- A plain bearing for the middle pivot of a scissor lift that carries 3 t.
- Two bushes sit in each steel boss, one from either end. The boss is 100 outside, 140 long and bored 70, with a grease nipple at mid-length.
- The steel pin is 59.9 in diameter and turns up to 68° on each lift, slowly.
- The pin is held beyond one end of the boss, so the bush at that end takes the most: about 130 kN with a full pile at the bottom.
- There the boss faces a second boss, 96 across and 6.5 away. The arms need 2 of end play between them and must not rub steel on steel.
- Wood dust is present, and greasing is occasional.
- 240 a year.

High load, slow swinging and rare greasing call for bronze on a steel pin. I turn the bush from phosphor bronze hollow bar, bore and seat in one chucking so that they run true.

Length comes from pressure. With 50 in the boss and a 4.5 flange, 130,000 / (60 × 54.5) = 40 MPa, which greased phosphor bronze stands at this speed. Two 50 mm bodies leave 40 between them in the 140 boss, and that space becomes the grease chamber behind the nipple.

The flange is 88 across, inside both bosses' faces. Its 4.5 thickness leaves the 2 mm of end play and keeps the arms from rubbing. It also stops the bush at depth when it is pressed in.

The outside is 70.07 for a press fit in the 70 bore. That squeezes the bronze, and takes about half of the 0.1 play between the 60 bore and the pin. Chamfers at both ends lead the bush into the boss and the pin into the bush.

The part in build123d (millimetres):

```python
"""Centre bush."""

from build123d import *

CENTRE_D = 60
CENTRE_BUSH, CENTRE_FLANGE = (70, 50), 88  # two in each inner boss, greased between them; 40 MPa under a full pile
BUSH_FLANGE = (58, 4.5)


def turned_section(outside, inside=()):
    """Half the section of a round piece, from (diameter, z) along its outside and its bore."""
    inside = inside or [(0, outside[0][1]), (0, outside[-1][1])]
    with BuildSketch(Plane.XZ) as section:
        Polygon(*[(d / 2, z) for d, z in (*outside, *reversed(inside))], align=None)
    return section.sketch


def barrel(diameter, start, end, chamfer=0.5):
    """A turned diameter between two chamfers; a negative chamfer opens the mouths of a bore."""
    edge, step = diameter - 2 * chamfer, abs(chamfer)
    return [(edge, start), (diameter, start + step), (diameter, end - step), (edge, end)]


def pressed(diameter):
    """The outside of a bush for a reamed seat of this size: over it by twice what the two scatter."""
    return diameter + (0.05 if diameter <= 18 else 0.06 if diameter <= 30 else 0.07)


def flanged_bush(seat, length, flange, bore):
    outside = [*barrel(pressed(seat), -length, 1, 1)[:2], (pressed(seat), 0), (flange, 0), *barrel(flange, 0, BUSH_FLANGE[1])[2:]]
    return outside, barrel(bore, -length, BUSH_FLANGE[1], -0.5)


CENTRE_BUSH_PROFILE = flanged_bush(*CENTRE_BUSH, CENTRE_FLANGE, CENTRE_D)

with BuildPart() as bush:
    revolve(turned_section(*CENTRE_BUSH_PROFILE), Axis.Z)

result = bush.part
```
